- Job: one of two rails along the sides of a desktop laser engraver. A carriage rolls on it, and its drive belt lies in the top.
- Wheels: 24 mm diameter, 45° flanks, 6.7 mm wide crown. Axles 20.86 mm from the rail's axis, two above (70 mm apart) and one below.
- Travel: at least 297 mm. A wheel stops with its axle 12.8 mm from a belt screw; these sit 7.5 mm from each rail end.
- Belt: 6 mm wide, 1.4 mm thick. It must slide under M5 clamp nuts for a standard 6 mm slot, which reach 2.5 mm below the slot's lips.
- Ends: a 5 mm thick foot on each, held by an M5 x 16 screw on the axis.
- Inner side: two 440 mm cross rails butt against it, with M5 brackets and slot nuts.
- Load: 50 N down at mid-length, resting on the feet.
- Room: 495 mm long.
- 6,000 a year; no money for a die.

The wheels, nuts and belt all need grooves along the full length, so I take stock 20 x 20 mm V-slot profile in 6063-T6, sawn square and anodised black.

The V mouth is 8.9 mm wide. A 6.7 mm crown sinks 1.1 mm into it, which puts the axle 10 + 12 - 1.1 = 20.9 mm from the axis; the last 0.04 mm is preload.

The slot is 6.1 mm deep with 1.6 mm lips. Under a clamp nut that leaves 6.1 - 1.6 - 2.5 = 2.0 mm, enough for the 1.4 mm belt.

Travel needs 297 + 70 + 2 x 20.3 = 408 mm. I saw to 440 mm, the same stop as the cross rails, and get 329 mm. At mid-length 50 N gives about 8 MPa.

The profile's 4.2 mm bore is the core size for M5. It is tapped 14 mm deep at both ends, as the foot screw reaches 11 mm in.

CAD program (FreeCAD, mm):

```python
"""Side rail."""

import FreeCAD as App
import Part
from FreeCAD import Vector

RAIL = 20
RAIL_L = 440
RAIL_R = 1.5
RAIL_BORE = 4.2
SLOT, V_TOP, LIP = 6.2, 8.9, 1.6
CHANNEL, SLOT_DEPTH, FLOOR = 11, 6.1, 6
END_TAP = 14


def both_sides(half):
    return half + [(-x, y) for x, y in reversed(half)]


def rail_slot(length):
    top, v = RAIL / 2, (V_TOP - SLOT) / 2
    floor = top - SLOT_DEPTH
    slot = [(FLOOR / 2, floor), (CHANNEL / 2, floor + (CHANNEL - FLOOR) / 2), (CHANNEL / 2, top - LIP),
            (SLOT / 2, top - LIP), (SLOT / 2, top - v), (V_TOP / 2, top)]
    points = [Vector(x, y, -length / 2) for x, y in both_sides(slot)]
    return Part.Face(Part.makePolygon(points + points[:1])).extrude(Vector(0, 0, length))


length = RAIL_L
tapped = True

result = Part.makeBox(RAIL, RAIL, length, Vector(-RAIL / 2, -RAIL / 2, -length / 2))
result = result.makeFillet(RAIL_R, [e for e in result.Edges if e.BoundBox.ZLength > length / 2])

slot = rail_slot(length)
for angle in (0, 90, 180, 270):
    result = result.cut(slot.rotated(Vector(0, 0, 0), Vector(0, 0, 1), angle))

result = result.cut(Part.makeCylinder(RAIL_BORE / 2, length, Vector(0, 0, -length / 2)))

if tapped:
    for z in (length / 2 - END_TAP, -length / 2):
        result = result.cut(Part.makeCylinder(5 / 2, END_TAP, Vector(0, 0, z)))  # M5

Part.show(result)
```
